Four gearboxes in each robot vacuum cleaner, two for the wheels and two for the side brushes, need this middle reduction gear, which makes 400,000 a year. It runs on a fixed 2 mm steel pin in grease, at up to 390 rpm, between boss faces 5.8 and 13.75 mm from the motor's face; an acetal pinion of module 0.6 with 11 teeth and +0.35 profile shift drives it from 15.9 mm away, at heights up to 9.3 mm, and it drives an acetal output gear of module 0.8 with 33 teeth and -0.35 shift, 17.6 mm away and 9.6 to 13.6 mm high. The output may stall at 0.4 N m and normally carries 0.09 N m at most.

Both neighbours are acetal, and unlike plastics wear each other less, so this gear is PA6. Moulding gives wheel and pinion in one piece.

The centre distances fix the teeth: 42 of module 0.6 on the wheel and 11 of module 0.8 on the pinion. The pinion takes +0.35 profile shift against undercut. The wheel is 3 mm wide and ends 0.6 mm below the output gear; the pinion above it is 4.6 mm wide.

A stall puts 0.4 / 0.0132 = 30 N on a pinion tooth. Its root is 1.28 mm thick and 1.8 mm below the tip. If one tooth took it all at the tip over the 4 mm that mesh, that would be 30 × 1.8 / (4 × 1.28² / 6) = 50 MPa, close to what damp PA6 bears. In normal running it is 11 MPa. These sums leave out the notch at the root. Sharp corners there could start a crack under repeated stalls, so the pinion's root corners have a radius of 0.2 mm. It ends 0.18 mm up the tooth, within the 0.2 mm clearance under the output gear's tips. Even so, it raises the stress by about a third, which would make 65 MPa of the 50. At the tip a second pair of teeth takes part of the load, but repeated stalls remain this gear's weak spot.

The 2.1 mm bore has a lead-in for the pin. All teeth lie in one mould half, with the gate on the plain face.

The model, in build123d:

```python
"""Second gear."""

import math
from functools import cache
from build123d import *

DRAFT = 1  # degrees
PIN_FREE = 2.1
TRAIN = [(0.5, 10, 46, 0.4), (0.6, 11, 42, 0.35), (0.8, 11, 33, 0.35)]  # wheels and side brushes, 52.7 : 1
BACKLASH = 0.08  # off each tooth, in modules
ROOT_R = 0.2  # in the root corners of the pinion; it stays below the output gear's tips
LAYERS = [(3, 5.6), (6, 9), (9.6, 13.6)]  # of the three wheels, from the motor's face
CASE_H = 14


def outline(*corners):
    """A polygon through corners (x, y) or (x, y, radius)."""
    with BuildSketch() as s:
        Polygon(*[c[:2] for c in corners], align=None)
        for c in corners:
            if len(c) > 2 and c[2]:
                fillet(s.vertices().sort_by_distance(c[:2])[0], c[2])
    return s.sketch


def discs(points, d):
    with BuildSketch() as s:
        with Locations(*[tuple(p) for p in points]):
            Circle(d / 2)
    return s.sketch


def disc(d, at=(0, 0)):
    return discs([at], d)


def polar(r, angle, about=(0, 0)):
    return about[0] + r * math.cos(math.radians(angle)), about[1] + r * math.sin(math.radians(angle))


@cache
def teeth(module, count, shift):
    """A 20 degree involute spur gear with a tooth on +x."""
    pressure, pitch = math.radians(20), module * count / 2
    base, tip, root = pitch * math.cos(pressure), pitch + module * (1 + shift), pitch - module * (1.25 - shift)
    foot = max(base, root)

    def flank(r, middle, side):
        roll = math.acos(min(base / r, 1))
        half = (math.pi / 2 + 2 * shift * math.tan(pressure) - BACKLASH) / count + math.tan(pressure) - pressure - math.tan(roll) + roll
        return polar(r, middle + side * math.degrees(half))

    edges, step, waist = [], 360 / count, (foot + tip) / 2
    for middle in (k * step for k in range(count)):
        edges += [Edge.make_three_point_arc(*(flank(r, middle, side) for r in (foot, waist, tip))) for side in (-1, 1)]
        edges.append(Edge.make_line(flank(tip, middle, -1), flank(tip, middle, 1)))
        gap = [flank(foot, middle, 1), flank(root, middle, 1), flank(root, middle + step, -1), flank(foot, middle + step, -1)]
        edges += [Edge.make_line(a, b) for a, b in zip(gap, gap[1:]) if math.dist(a, b) > 1e-6]
    with BuildSketch() as s:
        add(Face(Wire(edges)))
    return s.sketch


def pinion_teeth(stage):
    """Its root corners, the vertices nearest the axis, are rounded against cracks."""
    with BuildSketch() as s:
        add(teeth(stage[0], stage[1], stage[3]))
        fillet(s.vertices().sort_by_distance((0, 0))[:2 * stage[1]], ROOT_R)
    return s.sketch


def wheel_teeth(stage):
    """Turned so that a gap faces the pinion at -x."""
    return Rot(0, 0, 0 if stage[2] % 2 else 180 / stage[2]) * teeth(stage[0], stage[2], -stage[3])


def prism(sketch, z0, z1, taper=DRAFT, on=Plane.XY):
    """The sketch at height z0, extruded to z1; it narrows by the taper on the way."""
    way, solids = on.z_dir * math.copysign(1, z1 - z0), []
    neutral = Plane(on.offset(z0).origin, z_dir=way)
    for face in sketch.faces():
        with BuildPart() as p:
            extrude(on.offset(z0) * face, amount=abs(z1 - z0), dir=way)
            if taper:
                draft([f for f in p.faces() if abs(f.normal_at().dot(way)) < 0.5], neutral, taper)
        solids += p.solids()
    return Part(solids)


def pad(sketch, z0, z1, taper=DRAFT, on=Plane.XY):
    add(prism(sketch, z0, z1, taper, on))


def pocket(sketch, z0, z1, taper=DRAFT, on=Plane.XY):
    cut(prism(sketch, z0, z1, taper, on))


def cut(solid):
    add(solid, mode=Mode.SUBTRACT)


def holes(points, d, z0, z1, on=Plane.XY):
    pocket(discs(points, d), z0, z1, 0, on)


def spun(profile, start=0, end=360):
    """A profile in radius and height, revolved about z."""
    with BuildPart() as p:
        revolve(Rot(0, 0, start) * (Plane.XZ * profile), Axis.Z, end - start)
    return p.part


def lead_in(d, z, way, size=0.4):
    """A lead-in chamfer for the mouth, at z, of a bore that goes in along way."""
    return spun(outline((0, z - way), (d / 2 + size, z - way), (d / 2 + size, z), (d / 2 - 0.2, z + (size + 0.2) * way), (0, z + (size + 0.2) * way)))


def gear_wheel(stage, z0, z1, hub):
    """Teeth on a rim, with a thinner web where the wheel is thick."""
    pad(wheel_teeth(stage), z0, z1, 0)
    rim = stage[0] * (stage[2] - 2.5 - 2 * stage[3]) - 3.6
    if z1 - z0 > 3.2:
        for face, way in ((z0, 1), (z1, -1)):
            pocket(disc(rim) - disc(hub), face - way * 0.1, face + way * (z1 - z0 - 2.2) / 2)


def compound_gear(k):
    with BuildPart() as gear:
        gear_wheel(TRAIN[k], *LAYERS[k], 7)
        pad(pinion_teeth(TRAIN[k + 1]), LAYERS[k][1], min(LAYERS[k + 1][1] + 0.3, LAYERS[2][1]), 0)
        holes([(0, 0)], PIN_FREE, 0, CASE_H)
        cut(lead_in(PIN_FREE, LAYERS[k][0], 1, 0.3))
    return gear.part


@cache
def make_second_gear():
    return compound_gear(1)


result = make_second_gear()
```
